- Job: pin of the hinge that lets a walking aid's thigh lever splay sideways, 10 degrees in and 30 out.
- Datum: the middle of the hinge, on its axis.
- The lever's aluminium tongue is 9 mm thick and centred there, bored 5.96 mm. The pin must turn with it.
- Two PTFE-lined bushes in the fork, each 4 mm long, are centred 6.55 mm either side. Their bores close to between 5.99 and 6.055 mm.
- The fork's outer seats, 9 mm across, lie 8.6 mm either side. Whatever keeps the pin in must not clamp the fork.
- Load: 15 N m tips the tongue in the fork, reversing at each step.
- Outdoors, in rain and sweat, without grease.
- 6,000 a year.

The tipping load becomes a pair of forces on the bushes: 15 N m / 13.1 mm = 1,145 N each. At the tongue's face, 2.05 mm from a bush's centre, the pin bends with 2.35 N m.

One ground diameter, 5.984 mm, does both jobs. It slips through the tightest bush with 0.006 mm to spare and is pressed into the tongue with 0.024 mm of interference, so all sliding happens in the PTFE. The grinding is held to f7, 5.978 to 5.990 mm: at the upper limit the pin still just enters the tightest bush, and at the lower one 0.018 mm of interference is left in the tongue.

Stainless 420 can be hardened, which a dry bush needs of its pin. It stands rain, but the salt in sweat can pit it, and pits would wear the PTFE. The pin is turned, hardened, ground and passivated, which slows the pitting but doesn't rule it out.

M4 threads in both ends, 7.2 mm deep, take button-head screws that keep it in. They leave a wall of 1 mm; the bending there is 2,350/16.8 = 140 MPa, low for hardened steel. The pin is 17.6 mm long, so it stands 0.2 mm past each seat and the heads tighten on the pin, not on the fork.

CAD program (build123d, mm):

```python
"""Hinge pin. It slips through the bushes and is pressed through the tongue.
The origin is the centre of one end, 8.8 mm from the hinge's middle; z runs along the pin."""

from build123d import *

EDGE = 0.3
PITCH = {2: 0.4, 2.5: 0.45, 3: 0.5, 4: 0.7, 5: 0.8}


def stepped(start, *steps, bore=False, edge=EDGE):
    """(diameter, z) corners of a stepped shaft or bore; each step is (diameter, z of its end). Outer corners are chamfered."""
    points, way = [], 1 if bore else -1
    for k, (d, end) in enumerate(steps):
        before, after = (steps[i][0] if 0 <= i < len(steps) else None for i in (k - 1, k + 1))
        free = [d > 0 and (other is None or way * (other - d) > 2 * edge) for other in (before, after)]
        points += [(d + 2 * way * edge, start), (d, start + edge)] if free[0] else [(d, start)]
        points += [(d, end - edge), (d + 2 * way * edge, end)] if free[1] else [(d, end)]
        start = end
    return points


def half_section(outside, inside=None):
    """The half section of a turned piece, to be revolved about Z."""
    inside = inside or [(0, outside[0][1]), (0, outside[-1][1])]
    with BuildSketch(Plane.XZ) as section:
        Polygon(*[(d / 2, z) for d, z in (*outside, *reversed(inside))], align=None)
    return section.sketch


def down(x, y, z):
    return Plane(origin=(x, y, z), x_dir=(1, 0, 0), z_dir=(0, 0, -1))


EAR_SEAT = (9, 8.6)
HINGE_PIN_D = 5.984
HINGE_PIN_L, HINGE_SCREW, HINGE_THREAD = 2 * EAR_SEAT[1] + 0.4, 4, 7.2
HINGE_PIN_OUTSIDE = stepped(0, (HINGE_PIN_D, HINGE_PIN_L))

with BuildPart() as pin:
    revolve(half_section(HINGE_PIN_OUTSIDE), Axis.Z)
    Hole((HINGE_SCREW - PITCH[HINGE_SCREW]) / 2)
    add([Solid.make_cylinder(HINGE_SCREW / 2, HINGE_THREAD, plane) for plane in (Plane.XY, down(0, 0, HINGE_PIN_L))], mode=Mode.SUBTRACT)

result = pin.part
```
